- Closes the blind end of a box that is pumped down for solvent extraction. The user watches drops form inside.
- Datum: middle of the wall's bottom edge, on its inner face; z up, y across.
- The floor plate butts the inner face from z = 0 to 10, y = ±50.
- Two side walls stand on the floor and butt the same face. Each runs from y = ±38 to ±50, with its top at z = 137.
- The tops of all the walls form one flat rim, on which a soft seal lies.
- Load: 66 kPa inward. The side walls, bending under the same pressure, put an estimated 170 N mm per mm of height into the upright joints.
- Methanol, acetonitrile, ethanol and water wet the inside and the joints. Hands touch the outside.
- 500 a year.

The wall must be clear and stand the solvents, joints included. That rules out acrylic and glue, so it is borosilicate plate, cut, ground and fused to its neighbours.

The joints set the thickness, not the wall's own span. At 12 mm the joint moment gives 170 / (12²/6) = 7.1 MPa; at 10 mm it would be 10.2 MPa. The usual lasting stress is about 7 MPa, so 12 mm has no reserve and needs a proof test. Pressure on the wall's own 76 mm span would alone give only about 0.066 × 76²/8 / 24 = 2 MPa.

The plate is 100 × 137 mm, flush with floor and side walls. The outer face has 0.5 mm arrises all round for the hands. The inner top edge has one too, but only along the 76 mm between the side walls, so the joint faces stay square for fusing.

Arrises round the outer face alone would leave four sharp edges in reach of the hands: the 12 mm ones through the thickness, at y = ±50, top and bottom. Each has a 0.5 mm arris too, in line with those on the side walls and floor.

The part in build123d (millimetres):

```python
"""End wall, lying on its inner face.

The origin is the middle of that face, 68.5 mm above the brief's datum; x runs across, y up the wall and z outward.
"""

from build123d import *

CHAMBER_W = 100
RIM_Z = 137
WALL = 12
ARRIS = 0.5  # round the outer face, through the thickness and on the inner top edge; none crosses the rim
INSIDE_W = CHAMBER_W - 2 * WALL
ON_BASE = (Align.CENTER, Align.CENTER, Align.MIN)

with BuildPart() as wall:
    Box(CHAMBER_W, RIM_Z, WALL, align=ON_BASE)
    chamfer(wall.edges().group_by(Axis.Z)[-1] + wall.edges().filter_by(Axis.Z), ARRIS)
    with BuildSketch(Plane.YZ):
        Polygon((RIM_Z / 2 - ARRIS, 0), (RIM_Z / 2, 0), (RIM_Z / 2, ARRIS), align=None)
    extrude(amount=INSIDE_W / 2, both=True, mode=Mode.SUBTRACT)

result = wall.part
```
